A wheelchair's headrest is a shallow box, and this part is the wall between its front and rear panels. Both panels are 1 mm aluminium sheet, 161 mm wide and 127 mm high, with corner radii of 28, 36 and 42 mm on each side and a slightly arched top, and they stand 34 mm apart; a stem 39 mm wide enters at the middle of the lower edge. An attendant may push on the rear panel with 100 N, and only one is made a year.

The wall follows the panels' edge almost all the way round, so it is a strip of sheet, laser cut to 34 mm width and rolled to the outline. I use 1 mm 5052. It is the same alloy and thickness as the panels, so the edges melt evenly when they are TIG welded and ground flush.

Load hardly matters. The strip is over 400 mm long, so 100 N spread along it gives less than 0.3 MPa.

The strip is left open at the bottom. Its ends stop 20 mm either side of the centre line, and the 40 mm gap passes the stem with 0.5 mm on each side. That also puts the strip's joint where the stem sits, instead of as a seam in a visible curve.

The model, in CadQuery:

```python
"""Head rim."""

from math import asin, atan2, cos, degrees, dist, radians, sin
import cadquery as cq

SHELL = 1
HEAD_OUTLINE = [(20, 301), (57, 301, 28), (83, 330, 36), (68, 418, 42), (0, 432)]
HEAD_DEPTH = 34


def polar(radius, angle, about=(0, 0)):
    return about[0] + radius * cos(radians(angle)), about[1] + radius * sin(radians(angle))


def heading(a, b):
    return degrees(atan2(b[1] - a[1], b[0] - a[0]))


def run(a, b):
    """The straight from circle a to circle b. A circle is (x, y, r), passed anticlockwise, or clockwise if r < 0."""
    side = heading(a, b) + degrees(asin((a[2] - b[2]) / dist(a[:2], b[:2]))) - 90
    return polar(a[2], side, a), polar(b[2], side, b)


def corner(before, point, after, radius):
    """The circle that rounds a corner."""
    turn = (heading(point, after) - heading(before, point) + 180) % 360 - 180
    hand = 1 if turn > 0 else -1
    return (*polar(radius / cos(radians(turn / 2)), heading(before, point) + turn / 2 + 90 * hand, point), radius * hand)


def rounded(*points):
    """Corners (x, y) or (x, y, radius) as circles."""
    return [corner(points[k - 1], p, points[(k + 1) % len(points)], p[2]) if len(p) > 2 else p for k, p in enumerate(points)]


def straights(circles):
    circles = [(*c, 0)[:3] for c in circles]
    return [run(a, b) for a, b in zip(circles, circles[1:])]


def course(circles):
    """A closed outline of straights and arcs round the circles."""
    (start, end), *others = straights(circles)
    outline = cq.Workplane("XY").moveTo(*start).lineTo(*end)
    for start, end in others:
        outline = outline.tangentArcPoint(start, relative=False).lineTo(*end)
    return outline.close()


def both_sides(half):
    return half + [(-p[0], *p[1:]) for p in reversed(half) if p[0]]


def head_outline():
    return rounded(*both_sides(HEAD_OUTLINE[:-1] + [(*HEAD_OUTLINE[-1], 200)]))


gap_x, gap_y = HEAD_OUTLINE[0]

inside = course(head_outline()).offset2D(-SHELL).extrude(HEAD_DEPTH)
gap = (
    cq.Workplane("XY")
    .center(0, gap_y)
    .rect(2 * gap_x, 4 * SHELL)
    .extrude(HEAD_DEPTH)
)
rim = course(head_outline()).extrude(HEAD_DEPTH).cut(inside).cut(gap)

result = rim
```
